This is a 5-inch class racing propeller that lifts when it turns anticlockwise, seen from above. It must give 21 N from 0.22 N m at about 40,000 rpm.

It sits on a serrated metal seat, 11 mm across, with an M5 shaft that stands 12.5 mm above the seat. A lock nut, 5.8 mm high with an 11.8 mm flange, clamps it and must be fully threaded. The next rotor's shaft is 134.4 mm away, and that rotor is as large as yours. A fixed camera housing comes within 66.2 mm of your axis, and the arm bends under thrust, so leave it some room.

Pilots break these often: they must be cheap and should bend before they shatter. 6,000 a year go on new craft, with spares on top.

Polycarbonate bends before it breaks, and a mould makes it cheap. The blades reach 64.1 mm, which leaves about 2 mm to the camera housing at rest.

Three blades are widest, about 14 mm, at 20 mm radius. They stand at 23 degrees there and 19 degrees at 48 mm. A blade weighs about 1 g, centred 31 mm out, so at 40,000 rpm it pulls with some 540 N. Over 18 mm² at the root that is 30 MPa. Bending from thrust adds to it, so a spin test must confirm the root. A 0.8 mm blend eases the joint with the hub.

The hub is 6.5 mm high, so nut and hub together take 12.3 of the shaft's 12.5 mm. Three small blind holes thin its thick wall against sinking, and the nut's flange covers them. The bore is 5.05 mm.

CAD program (CadQuery, mm):

```python
"""Propeller CCW."""

from math import hypot, radians, sin, sqrt
import cadquery as cq

BLADES, HUB_D, HUB_H, HUB_DRAFT, PROP_BORE = 3, 12.8, 6.5, 1, 5.05  # the bore suits an M5 shaft
CORED_D, CORED_PCD, CORED_DEPTH = 1.6, 8.8, 3
BLADE = [(3.6, 2.7, 4.5, -2.9, 1.9, 2.8, 0.2), (8, 4.8, 5.1, -4.6, 1.4, 2.5, 0.3), (13, 6.1, 5.7, -5.5, 0.8, 2.1, 0.5), (20, 7.2, 5.9, -5.7, 0.4, 1.8, 0.8),
         (30, 7.7, 5.6, -4.9, 0.5, 1.6, 0.8), (40, 7.6, 5.1, -3.6, 1.0, 1.5, 0.6), (48, 7.2, 4.8, -2.8, 1.4, 1.4, 0.4), (55, 6.8, 4.5, -2.2, 1.6, 1.4, 0.3),
         (59, 5.9, 4.2, -2.0, 1.8, 1.4, 0.2), (61.7, 4.2, 3.9, -2.0, 1.8, 1.4, 0.2), (63.3, 2.2, 3.4, -1.9, 1.9, 1.3, 0.1), (64.1, -0.2, 2.6, -1.9, 2.0, 1.1, 0)]
TRAILING_LAND, ROOT_BLEND, BORE_LEAD = 0.7, 0.8, 0.3


def camber_point(row, s, side=0):
    """The point s of the way from leading to trailing edge: on the camber line, or above (1) or below it (-1)."""
    r, y0, z0, y1, z1, thick, camber = row
    half = (thick - TRAILING_LAND * 0.35) * 1.3 * sqrt(max(s, 0)) * (1 - s) + TRAILING_LAND / 2 * s
    return cq.Vector(r, y0 + (y1 - y0) * s, z0 + (z1 - z0) * s + 4 * camber * s * (1 - s) + side * half)


def blade_section(row):
    steps = [k / 6 for k in range(-6, 7)]
    points = [camber_point(row, t * t, 1 if t > 0 else -1) for t in steps]
    return cq.Wire.assembleEdges([cq.Edge.makeSpline(points, parameters=steps), cq.Edge.makeLine(points[-1], points[0])])


def propeller():
    """Lifts when it turns anticlockwise, seen from above."""
    blade = cq.Workplane(obj=cq.Solid.makeLoft([blade_section(row) for row in BLADE]))
    lean = HUB_H * sin(radians(HUB_DRAFT))
    hub = cq.Solid.makeCone(HUB_D / 2 - lean, HUB_D / 2, HUB_H)
    prop = cq.Workplane(obj=hub).rotate((0, 0, 0), (0, 0, 1), 60)
    for k in range(BLADES):
        prop = prop.union(blade.rotate((0, 0, 0), (0, 0, 1), k * 360 / BLADES))

    def is_root(edge):
        points = [edge.positionAt(t) for t in (0, 0.5, 1)]
        return all(hypot(p.x, p.y) < HUB_D / 2 for p in points)

    prop = prop.edges("%BSPLINE").filter(is_root).fillet(ROOT_BLEND)
    return (
        prop.faces("<Z").workplane(origin=(0, 0, 0))
        .cskHole(PROP_BORE, PROP_BORE + 2 * BORE_LEAD, 90)
        .faces(">Z").workplane(origin=(0, 0, HUB_H))
        .polarArray(CORED_PCD / 2, 60, 360, BLADES)
        .hole(CORED_D, CORED_DEPTH)
    )


result = propeller()
```
